An 8 W vision processor in a drone's nose needs cooling. A fan sits directly on the cooler, and the cooler is fixed to the processor's board.
- Chip: 21 × 21 mm, centred under the cooler, with a 1 mm thermal pad on it.
- Board side: holes for M3 at the corners of a 32 mm square, spacers 3 mm high and 6 mm across; screws enter the cooler by 5.4 mm.
- Fan side: 40 × 40 × 10 mm, same 32 mm square; its screws enter by 4.5 mm.
- Keep the cooler within about 30 K of the air around it.
- Room: 70 × 50 mm, 30 mm high.
- 20,000 wanted each year.

Fins of one constant section suggest an extrusion, sawn to 42 mm. Alloy 6063 extrudes into thin fins and conducts well, and at this number the die costs little per piece.

The section is 54 mm wide and 20 mm high on a 3 mm base. Nine fins are 1.4 mm thick. Two more, at 16 mm either side of the middle, are 5 mm thick, because the screws of fan and board run down inside them. They are drilled through at 2.5 mm and tapped M3 for 7 mm from both ends, so no separate posts are needed.

The gaps are 2.8 to 3.6 mm wide and open at both ends, where the fan's air can pass. The fan is only 40 mm wide, so its air hardly reaches beyond the six gaps between the thick fins. Their twelve sides, 17 mm high, give about 86 cm²; the outer fins stand in nearly still air and are not counted. At an assumed 25 W/m²K, 8 W warms the cooler by some 37 K, which is 7 K too much.

Before the die is cut, the five thin fins between the thick ones must therefore become seven, 1 mm thick and 3.5 mm from centre to centre. With gaps of 2.5 mm they make sixteen blown sides, about 114 cm², and some 28 K; that is to be tested.

The model, in OpenSCAD:

```openscad
// Heat sink.

$fn = 96;

FAN_HOLES = 32;
SINK_W = 54;
SINK_L = 42;
SINK_H = 20;
SINK_BASE = 3;
SINK_FINS = [[0, 1.4], [5, 1.4], [10, 1.4], [16, 5], [22, 1.4], [26.3, 1.4]];  // place, thickness
eps = 0.01;

module fan_holes() {
    for (x = [-1, 1], y = [-1, 1])
        translate([x * FAN_HOLES / 2, y * FAN_HOLES / 2, 0])
            children();
}

module sink_section() {
    translate([-SINK_W / 2, 0])
        square([SINK_W, SINK_BASE]);
    for (fin = SINK_FINS, side = [-1, 1])
        translate([side * fin[0] - fin[1] / 2, 0])
            square([fin[1], SINK_H]);
}

module sink() {
    difference() {
        rotate([90, 0, 0])
            linear_extrude(height = SINK_L, center = true)
                sink_section();

        fan_holes() {
            translate([0, 0, -eps])
                cylinder(d = 2.5, h = SINK_H + 2 * eps);
            translate([0, 0, -eps])
                cylinder(d = 3, h = 7 + eps);
            translate([0, 0, SINK_H - 7])
                cylinder(d = 3, h = 7 + eps);
        }
    }
}

sink();
```
